An operator cranks a rotary table by hand through a 90:1 worm drive of roughly 20% efficiency. This part takes the crank handle and turns the worm shaft; 600 are needed a year. Distances run outward from the shaft's shoulder.

- Shaft end: 11.98 mm diameter, 25 mm long, with an M6 thread in its end.
- A 4 × 4 × 10 mm parallel key is centred 6 mm from the shoulder.
- An M6 cap screw (head 6 mm high) with a 3 mm washer, 20 mm across, holds the part on. Neither may catch the hand.
- A graduated ring, bore 28 mm, must sit on this part up to 19 mm from the shoulder.
- The handle turns on an M6 screw with a lock nut.
- The machine's table is 74 mm below the shaft axis.
- Turning the table against 10 Nm may take 25 N at the handle.
- Coolant and oily hands.

The shaft needs 10 Nm / (90 × 0.2) = 0.56 Nm. With the handle at 35 mm radius that is 16 N, inside the limit. An 85 mm rim gives the M6 thread solid metal round it and leaves 31 mm for knuckles above the machine table.

The hub is 27.96 mm across and 22 mm long, so the graduated ring fits with 3 mm left before the rim. The rim is 13 mm thick. A 54 mm recess, 9 mm deep, takes the washer and screw head, 3 + 6 mm, flush with the front.

The bore is 26 mm long, 1 mm more than the shaft end, so the washer clamps the wheel against the shoulder and not the shaft. The keyway is broached right through, 1.8 mm deep. At this volume it is turned from free-cutting bar and satin chromed.

CAD program (build123d, mm):

```python
"""Handwheel. Its axis is z, pointing outward, and the shaft's shoulder is at z = 122."""

from math import dist
from build123d import *

PLAY = 0.04  # running fit of the graduated ring, taken off the hub
EDGE = 0.5  # broken edges
SEAT_D = 12
SEAT_X = 122
HUB_OD = 28
DRIVE_KEY = 4
KEYWAY_HUB = 1.8
HANDWHEEL_D, HANDWHEEL_X, HANDWHEEL_END, CRANK_R = 85, 144, 157, 35
DISH_D = 54
DISH_X = 148


def chamfered(corners):
    """Corners (r, z) or (r, z, chamfer) as plain points."""
    points = []
    for n, (r, z, *size) in enumerate(corners):
        for other in (corners[n - 1], corners[(n + 1) % len(corners)]) if size else ():
            share = size[0] / dist((r, z), other[:2])
            points.append((r + (other[0] - r) * share, z + (other[1] - z) * share))
        if not size:
            points.append((r, z))
    return points


def turned(corners):
    with BuildPart() as body:
        with BuildSketch(Plane.XZ):
            Polygon(*chamfered(corners), align=None)
        revolve(axis=Axis.Z)
    return body.part


HANDWHEEL = [(SEAT_D / 2, SEAT_X), ((HUB_OD - PLAY) / 2, SEAT_X, EDGE), ((HUB_OD - PLAY) / 2, HANDWHEEL_X), (HANDWHEEL_D / 2, HANDWHEEL_X, 1),
             (HANDWHEEL_D / 2, HANDWHEEL_END, 1), (DISH_D / 2, HANDWHEEL_END, 1), (DISH_D / 2, DISH_X), (SEAT_D / 2, DISH_X)]

with BuildPart() as wheel:
    add(turned(HANDWHEEL))
    with Locations((0, 0, SEAT_X)):
        Box(SEAT_D / 2 + KEYWAY_HUB, DRIVE_KEY, DISH_X - SEAT_X, align=(Align.MIN, Align.CENTER, Align.MIN), mode=Mode.SUBTRACT)
    with Locations((CRANK_R, 0, HANDWHEEL_END)):
        Hole(6 / 2)  # M6

result = wheel.part
```
